Forty of these a year join a gearmotor to the soil-working wheel of a small weeding robot and carry the wheel's outer end in a bearing. Distances run outward from the gearmotor's face: its 6 mm shaft, with a flat from 4 mm on that leaves 5.5 mm across, is 18 mm long; a seal for a 10 mm shaft fills the first 4 mm; the housing ends at 5 mm; the wheel's 6 mm web starts at 13 mm, with a 12.2 mm bore and four 4.5 mm holes on a 24 mm circle; a seal for an 8 mm shaft lies from 23.2 to 27.2 mm, and a 6 x 13 x 5 bearing from 28.2 to 33.2 mm. The part transmits 1.5 N m and 56 N across the axle in wet, gritty soil, and only the gearbox may locate it endwise.

Two seal lips run on this part in wet grit, so it is 303 stainless, turned in two chuckings: bore and 10 mm seal track from one end, spigot and bearing stub from the other.

The 34 mm flange is 7 mm thick and starts 1 mm outside the housing. It holds four M4 threads for the wheel and, through its rim, an M4 set screw onto the shaft's flat. That screw passes between two wheel screws with 4.5 mm of metal on each side. A 12 mm spigot centres the wheel.

Beyond it an 8 mm neck runs in the outer seal. The worst bending is at the neck's root: 56 N x 9.7 mm / 50 mm³ = 11 MPa. The stub is 5.99 mm, so it slides in the bearing, and its shoulder stops 0.5 mm short of the inner ring. That leaves endwise location to the gearbox.

The model, in CadQuery:

```python
"""Hub. z runs outward from the flange's inner face, which lies 6 mm outside the gearmotor's face.

Sizes whose names end in _X are distances from the middle of the robot.
"""

import math
import cadquery as cq

B686 = (6, 13, 5, 8.2)
LEAD_IN = 0.5
WIDTH = 260
WHEEL_X = 101
WHEEL_PCD, SPIGOT_D = 24, 12
LEG_X = WIDTH / 2
LEG_T = 6.35
CAP_SHOULDER = 2.5
CAP_SEAL = (8, 14, 4)
CAP_X = LEG_X - LEG_T
BEARING_X = CAP_X - CAP_SHOULDER - B686[2]
SEAL = (10, 16, 4)
SHAFT_D = 6
FLANGE_D, FLANGE_T, TRACK_L, SPIGOT_L, NECK_D = 34, 7, 5.5, 8, CAP_SEAL[0]
HUB_X = WHEEL_X - FLANGE_T
HUB_BORE_D = SHAFT_D + 0.02
HUB_BORE_L = 18
HUB_DRILL_D = 5.8
HUB_DRILL_L = 19
STUB_D, STUB_FLOAT = B686[0] - 0.01, 0.5  # the stub slides in its bearing, so only the gearbox locates the hub endwise
STUB_Z, STUB_L = BEARING_X - STUB_FLOAT - HUB_X, B686[2] + STUB_FLOAT


def turned(*outline):
    """A body of revolution about z, from (radius, z) corners."""
    return cq.Workplane("XZ").polyline(outline).close().revolve(360, (0, 0), (0, 1))


def hub_outline():
    """Seal track, flange, wheel spigot, neck and bearing stub, as (radius, z)."""
    track, flange, spigot, neck, stub = SEAL[0] / 2, FLANGE_D / 2, SPIGOT_D / 2, NECK_D / 2, STUB_D / 2
    step, end = FLANGE_T + SPIGOT_L, STUB_Z + STUB_L
    return [(track - 0.4, -TRACK_L), (track, 1 - TRACK_L), (track, 0), (flange - LEAD_IN, 0), (flange, LEAD_IN),
            (flange, FLANGE_T - LEAD_IN), (flange - LEAD_IN, FLANGE_T), (spigot, FLANGE_T), (spigot, step - LEAD_IN), (spigot - LEAD_IN, step),
            (neck, step), (neck, STUB_Z - 1), (neck - 0.4, STUB_Z), (stub, STUB_Z), (stub, end - 0.4), (stub - 0.4, end)]


def bore_outline():
    """Lead-in, shaft bore and drill point, as (radius, z)."""
    bore, drill = HUB_BORE_D / 2, HUB_DRILL_D / 2
    bore_end, drill_end = HUB_BORE_L - TRACK_L, HUB_DRILL_L - TRACK_L
    return [(0, -TRACK_L), (bore + 0.3, -TRACK_L), (bore, 0.3 - TRACK_L), (bore, bore_end),
            (drill, bore_end), (drill, drill_end), (0, drill_end + drill / math.tan(math.radians(59)))]


hub = turned((0, -TRACK_L), *hub_outline(), (0, STUB_Z + STUB_L)).cut(turned(*bore_outline()))

# wheel screw holes
wheel_holes = (
    cq.Workplane("XY")
    .polarArray(WHEEL_PCD / 2, 45, 360, 4)
    .circle(4 / 2)
    .extrude(FLANGE_T)
)

# radial hole from the flange's rim into the shaft bore
radial_hole = cq.Workplane("XZ", origin=(0, 0, FLANGE_T / 2)).circle(4 / 2).extrude(FLANGE_D)

result = hub.cut(wheel_holes).cut(radial_hole)
```
